On a robot's moving arm, this part presents the customer's connections in an opening of the plastic cover, 58 × 96 mm, and takes the push of plugging by hand, so that the cover doesn't have to. From the midpoint between two M5 threads, 96 mm apart on the casting's rim, the centre of its front lies 78 mm toward the elbow and 168 mm up, and slopes 10° down toward the nose. It takes a lamp, a 12-pin socket and two air unions of M16, two air unions of M14, an M12 button and a nine-pin D-sub; the cover fixes to it with four M3 screws at x ±32, y ±51, and a 64 × 48 mm circuit board, with four holes for M3 in a 56 × 40 mm rectangle, needs a place beneath. Splashes reach it; 400 a year.

One strip of 3 mm stainless does it all: a foot on the rim, an upright leg and the sloping front, with two bends. A separate bracket would add screws and let the front shift against the opening. Stainless needs no paint, which plugs and nuts would scratch.

The front is 76 mm wide, so it laps behind the 58 mm opening and leaves room for a foam gasket and the M3 threads, which are tapped straight into the sheet. The foot widens to 110 mm to reach its two screws. Each round fitting has a hole 0.2 mm over its thread, and the D-sub a 19.6 × 11 mm cut-out with an M3 thread at each side. All the openings are laser cut in the flat, which costs no tooling at this volume. The leg has four 3.4 mm holes for the board's spacers, so the board stands upright under the front, close to the lamp and button that it serves.

The part in build123d (millimetres):

```python
"""User panel.

The origin lies on the elbow's axis at the height of the casting's rim, and +y points away from the nose: the midpoint between the foot's two threads is at y = -320.
PANEL_Z counts from the cover's lower edge, 3 mm below the rim; SEAM and CHASSIS_TOP, the heights of that edge and of the rim, count from the casting's underside.
"""

import math
from build123d import *

def both_sides(*points):
    return [(side * x, y) for x, y in points for side in (1, -1)]


def moved(points, x, y):
    return [(u + x, v + y) for u, v in points]


CLEARANCE = {3: 3.4, 4: 4.5, 5: 5.5, 6: 6.6, 8: 9}
PANEL_PLAY = 0.2  # of a fitting in a laser cut hole
SEAM = 76
CHASSIS_TOP = 79
PANEL_Y = -242
PANEL_Z = 171
PANEL_TILT = 10
PANEL_SCREWS = both_sides((32, 51), (32, -51))
PANEL_LAMP, PANEL_BUTTON, PANEL_VISION, PANEL_USER = (-13, -34), (14, -34), (0, -14), (0, 21)
PANEL_AIR_6, PANEL_AIR_8 = both_sides((17.5, 6)), both_sides((17.5, 36))
VISION_CUTOUT, VISION_SCREWS = (19.6, 11), both_sides((12.5, 0))  # D-sub 9
PANEL_W, PANEL_T, PANEL_BACK, PANEL_LEG_Y, PANEL_FOOT_W, PANEL_FOOT_END = 76, 3, 57, -305, 110, -328
PANEL_FEET = both_sides((48, -320))
BRAKE_BOARD_HOLES = both_sides((28, 20), (28, -20))
BRAKE_BOARD_Z = 42
PANEL_H = SEAM + PANEL_Z - CHASSIS_TOP
ON_FLOOR = (Align.CENTER, Align.CENTER, Align.MIN)


def rod(d, z0, z1, spots=((0, 0),), mode=Mode.ADD):
    with Locations(*[(x, y, z0) for x, y in spots]):
        Cylinder(d / 2, z1 - z0, align=ON_FLOOR, mode=mode)


def bore(d, z0, z1, spots=((0, 0),)):
    rod(d, z0, z1, spots, Mode.SUBTRACT)


def sink(points, way, *section):
    """Holes of one half section, given as (radius, depth), that go in along way."""
    tool = Solid.revolve(Face(Wire.make_polygon([(r, 0, depth) for r, depth in section])), 360, Axis.Z)
    with Locations(*[Plane(point, z_dir=way) for point in points]):
        add(tool, mode=Mode.SUBTRACT)


def bent_strip(points, thickness):
    """Section of a sheet along its middle line; the inside radius is one thickness."""
    with BuildSketch() as section:
        with BuildLine():
            FilletPolyline(*points, radius=1.5 * thickness)
        trace(line_width=thickness)
    return section.sketch


PANEL_PLANE = Plane((0, PANEL_Y, PANEL_Z), x_dir=(1, 0, 0), z_dir=(0, -math.sin(math.radians(PANEL_TILT)), math.cos(math.radians(PANEL_TILT))))


def panel_line():
    """Middle line of the user panel in y and z, from the end of its foot; the foot's underside is z = 0."""
    tilt, half = math.radians(PANEL_TILT), PANEL_T / 2
    height = lambda y: PANEL_H - half / math.cos(tilt) + (y - PANEL_Y) * math.tan(tilt)
    back = PANEL_Y + PANEL_BACK * math.cos(tilt) + half * math.sin(tilt)
    return [(PANEL_FOOT_END, half), (PANEL_LEG_Y - half, half), (PANEL_LEG_Y - half, height(PANEL_LEG_Y - half)), (back, height(back))]


def panel_ports():
    return (16, [PANEL_LAMP, PANEL_USER] + PANEL_AIR_8), (14, PANEL_AIR_6), (12, [PANEL_BUTTON])


with BuildPart() as ports:
    for thread, spots in panel_ports():
        rod(thread + PANEL_PLAY, -PANEL_T - 1, 1, spots)
    rod(3, -PANEL_T - 1, 1, PANEL_SCREWS + moved(VISION_SCREWS, *PANEL_VISION))
    with BuildSketch(Plane.XY.offset(1)):
        with Locations(PANEL_VISION):
            RectangleRounded(*VISION_CUTOUT, 2)
    extrude(amount=-PANEL_T - 2)
with BuildPart() as panel:
    extrude(Plane.YZ * bent_strip(panel_line(), PANEL_T), PANEL_W / 2, both=True)
    with Locations((0, PANEL_FOOT_END, 0)):
        Box(PANEL_FOOT_W, 2 * (PANEL_FEET[0][1] - PANEL_FOOT_END), PANEL_T, align=(Align.CENTER, Align.MIN, Align.MIN))
    bore(CLEARANCE[5], 0, PANEL_T, PANEL_FEET)
    add(Pos(Z=PANEL_H - PANEL_Z) * PANEL_PLANE.location * ports.part, mode=Mode.SUBTRACT)
    sink([(x, PANEL_LEG_Y, BRAKE_BOARD_Z + z) for x, z in BRAKE_BOARD_HOLES], (0, -1, 0), (0, 0), (CLEARANCE[3] / 2, 0), (CLEARANCE[3] / 2, PANEL_T), (0, PANEL_T))

result = panel.part
```
